Cross members are needed low in the welded stainless frame of an indoor robot. Three positions use the same part, so the yearly need is 15.

- Spans between side members whose inner faces stand at ±179 mm from the rail's middle. The rail stands on a floor sheet.
- Two of the three share a 16 kg battery tray lying on top, its underside 20 mm above the floor sheet.
- At those two, a vertical M6 rod passes through the rail's middle to an anchor below.
- At one of those two, a 4 mm plate welded along the rail's front carries the castors. One castor, rated for 40 kg, stands 65 mm ahead of the rail's middle.
- At two positions, upright plates joined to the rail 176 mm from its middle bring in wheel loads. Each wheel carries up to 350 N at 220 mm from the middle, and two rails share it.
- Any closed hollow must be able to breathe during welding.

A 20 × 20 mm stainless 304 tube with a 2 mm wall fills the height under the tray and is simply sawn square to 358 mm.

Bending is small. A wheel's 350 N acts 44 mm outside its plate: 15 N·m, or 7.7 N·m for each of two rails. The batteries add 78 N × 0.358 / 8 = 3.5 N·m. The weakest section is the middle, where the rod's hole leaves a section modulus of about 540 mm³: 11.2 N·m gives some 20 MPa. The rail at the castor plate can see more: a castor's full 392 N at mid-span gives at most 392 N × 0.358 / 4 = 35 N·m, or 65 MPa, under a third of the 210 MPa at which 304 yields.

One 6.6 mm hole runs through both walls at mid-length. It passes the M6 rod and lets the tube breathe while its ends are welded shut. The third position has no rod but needs the vent, so all three rails stay identical.

CAD program (OpenSCAD, mm):

```openscad
// Floor rail, along Z about its middle. Y points up in the robot, and the floor sheet lies at y = -10.

$fn = 96;

CLEAR_M6 = 6.6;  // ISO 273 medium
HALF_W = 200;
SKIN = 1;
TUBE = 20;
TUBE_R = 2;
FLOOR_RAIL_WALL = 2;
POST_X = HALF_W - SKIN - TUBE / 2;
INNER_X = POST_X - TUBE / 2;

length = 2 * INNER_X;
eps = 0.01;


module box_section(wall) {
    difference() {
        offset(r = TUBE_R)
            square(TUBE - 2 * TUBE_R, center = true);
        square(TUBE - 2 * wall, center = true);
    }
}


difference() {
    linear_extrude(height = length, center = true)
        box_section(FLOOR_RAIL_WALL);

    // through
    rotate([90, 0, 0])
        cylinder(h = TUBE + 2 * eps, d = CLEAR_M6, center = true);
}
```
